Each nozzle of a die sprayer needs a valve screw by which foundry staff set the flow of release agent with their fingers, up to about 0.6 l/min at 3 to 5 bar. The body is finished. Datum: the mouth of its bore, depths inward. There is a cone from 9 to 8 mm, then an 8 mm bore to 7.5 mm, an M6 x 0.5 thread to 14 mm, a 5.5 mm bore to 18 mm, and a reamed 3.00 mm seat from 18.75 mm. Agent enters by a 2 mm side hole at 15 mm and leaves through the seat. Nothing may leak out of the mouth, and the setting must survive vibration. An O-ring of 5.5 x 1.5 mm is in stock. Closing hard must not jam it. Sixteen per robot, 5,760 a year.

Fine control comes from a slow taper on a fine thread. With a half angle of 3 degrees, a turn of 0.5 mm opens the gap by 0.026 mm. Round a 3 mm seat that is 0.25 mm², or roughly 0.25 l/min a turn. A few turns therefore cover the dose; the exact rate is still to be tested.

A 7.9 mm collar meets the floor of the 8 mm bore before the taper can wedge: at that point the taper is 2.98 mm across in the 3.00 mm seat. It throttles but does not seal, so shutting off must happen upstream.

Between thread and taper, a 4 mm neck leaves a channel where the agent enters. The O-ring sits in a 5.6 mm groove in the collar. Squeezed 0.3 mm, it seals the mouth and holds the setting by friction. It stays in the bore at five turns.

The head stands out for the fingers and is knurled. The whole needle, 30 mm long, is turned from brass bar in one chucking, so taper and thread share an axis. It is then chromed.

The model, in build123d:

```python
"""Nozzle needle. Sets the agent's flow by its knurled head, about 0.25 l/min a turn from its stop and 0.7 at five turns; its O-ring seals it and keeps the setting.
z = 0 is the mouth of the body's bore and z points out of it, so depths are negative. The knurl and the thread are not modelled."""

import math
from build123d import *

NEEDLE_M, NEEDLE_SEAT, NEEDLE_TAPER, NEEDLE_LIFT = (6, 0.5), 3, 3, 0.75  # thread, reamed seat, half angle; drawn a turn and a half open
NEEDLE_GLAND = (8, 7.5)
NEEDLE_GROOVE = (5.6, -5.75, -3.75)  # diameter and ends
CUT = Mode.SUBTRACT


def outline(points, plane=Plane.XY):
    """A face through corners (x, y), or (x, y, radius) where they are rounded."""
    face = Face(Wire.make_polygon([p[:2] for p in points]))
    for x, y, r in (p for p in points if len(p) > 2):
        face = face.fillet_2d(r, [face.vertices().sort_by_distance((x, y, 0))[0]])
    return plane.location * face


def turned(profile, mode=Mode.ADD):
    """Revolves corners (radius, z) about z."""
    revolve(outline(profile, Plane.XZ), Axis.Z, mode=mode)


NEEDLE_SHUT = (NEEDLE_SEAT / 2 - 0.01, NEEDLE_LIFT - 18.75)  # this circle of the taper stands in the seat's mouth when the collar meets the gland's floor, so it cannot wedge
NEEDLE_POINT = [*((NEEDLE_SHUT[0] + up * math.tan(math.radians(NEEDLE_TAPER)), NEEDLE_SHUT[1] + up) for up in (-4, 1.5)), (2, -15.5), (2, -13.5), (NEEDLE_M[0] / 2, -12.5)]
NEEDLE_R, NEEDLE_COLLAR = NEEDLE_GLAND[0] / 2 - 0.05, NEEDLE_LIFT - NEEDLE_GLAND[1]
NEEDLE_RELIEF, NEEDLE_HEAD = (5.2, NEEDLE_COLLAR - 1.3, NEEDLE_COLLAR), [(NEEDLE_R, 5.5), (1.5, 8)]

with BuildPart() as part:
    turned([(0, NEEDLE_POINT[0][1]), *NEEDLE_POINT, (NEEDLE_M[0] / 2, NEEDLE_COLLAR), (NEEDLE_R, NEEDLE_COLLAR), *NEEDLE_HEAD, (0, NEEDLE_HEAD[1][1])])
    for d, z0, z1 in (NEEDLE_RELIEF, NEEDLE_GROOVE):
        turned([(d / 2, z0), (NEEDLE_R, z0), (NEEDLE_R, z1), (d / 2, z1)], CUT)

result = part.part
```
